Two soft bellows meet nose to nose inside a hollow block on the back of a finger, and this part joins them so that air passes from one to the next. Measured from the block's middle, each neck ends at 0.6 mm and has a 7.2 mm bore: straight for 3.5 mm, then a bead up to 10.2 mm outside that ends 6.7 mm from the neck's end, then a 1.7 mm seat held in the block's wall, which opens sideways through a 7.3 mm throat. The joint must be tight from -60 to 150 kPa after years of relaxation and stay put while the finger bends, and there is 6 mm free round the axis. A year's output takes 240,000.

Both ends do the same job, so the part is symmetrical and can't be fitted the wrong way round. Each spigot is 7.9 mm, which stretches the neck by about 10%, and carries two 8.7 mm barbs. The first sits in the straight cuff and seals; the second sits in the bead and locks. Beyond them a nose of 7 to 6.7 mm backs the neck where the block's wall holds it, so that it can't collapse and slip out through the throat.

A 10 mm collar, 1.2 mm thick, fills the gap between the necks and stops each at its depth. Air pushes the coupler out of both necks equally, so the thrusts cancel and it needs no other support.

The bore is 4.4 mm in the middle and opens slightly toward each end, where a core pin is drawn. It leaves about 1 mm of wall at the nose. ABS is stiff enough to keep the barbs' shape under the neck's squeeze.

CAD program (build123d, mm):

```python
"""Coupler. Joins two sections inside a block; its collar shows between their beads."""

import math
from build123d import *

FINE_DRAFT = 0.6
NECK_L = 8.4
SPIGOT_D, SPIGOT_CREST, SPIGOT_TIP, SPIGOT_L, SPIGOT_BORE = 7.9, 8.7, 6, 9, 4.4
SPIGOT_NOSE_ROOT, SPIGOT_NOSE_END = 7, 6.7
SEAL_BARB_AT, SEAL_BARB_CONE, LOCK_BARB_AT, LOCK_BARB_CONE = 1.6, 1.4, 4.4, 1.7  # from the neck's end
COLLAR_D = 10
BLOCK_L = 18


def tan(degrees):
    return math.tan(math.radians(degrees))


def half_section(points):
    """A profile of (along, radius) points, to be revolved about X."""
    return Face(Wire.make_polygon([(x, r, 0) for x, r in points]))


def pin(d, length, draft=FINE_DRAFT):
    """A drafted post or core pin on Z, d across at its tip."""
    return Solid.make_cone(d / 2 + length * tan(draft), d / 2, length)


COLLAR_HALF = BLOCK_L / 2 - NECK_L
SPIGOT_REACH = COLLAR_HALF + SPIGOT_L


def spigot_profile():
    """From the end of a neck into it, along X from the middle of its block."""
    seal = [(SEAL_BARB_AT, SPIGOT_D), (SEAL_BARB_AT, SPIGOT_CREST), (SEAL_BARB_AT + SEAL_BARB_CONE, SPIGOT_D)]
    lock = [(LOCK_BARB_AT, SPIGOT_D), (LOCK_BARB_AT, SPIGOT_CREST), (LOCK_BARB_AT + LOCK_BARB_CONE, SPIGOT_NOSE_ROOT)]
    return [(COLLAR_HALF + x, d / 2) for x, d in [(0, SPIGOT_D), *seal, *lock, (NECK_L, SPIGOT_NOSE_END), (SPIGOT_L, SPIGOT_TIP)]]


def spigot_bore(side=1, floor=0):
    return Pos(side * SPIGOT_REACH, 0, 0) * Rot(0, -90 * side, 0) * pin(SPIGOT_BORE, SPIGOT_REACH - floor)


half = [(COLLAR_HALF - 0.2, COLLAR_D / 2), (COLLAR_HALF, COLLAR_D / 2 - 0.4), *spigot_profile(), (SPIGOT_REACH, 0)]
with BuildPart() as part:
    revolve(half_section([(-x, r) for x, r in reversed(half)] + half), Axis.X)
    add([spigot_bore(1), spigot_bore(-1)], mode=Mode.SUBTRACT)

result = part.part
```
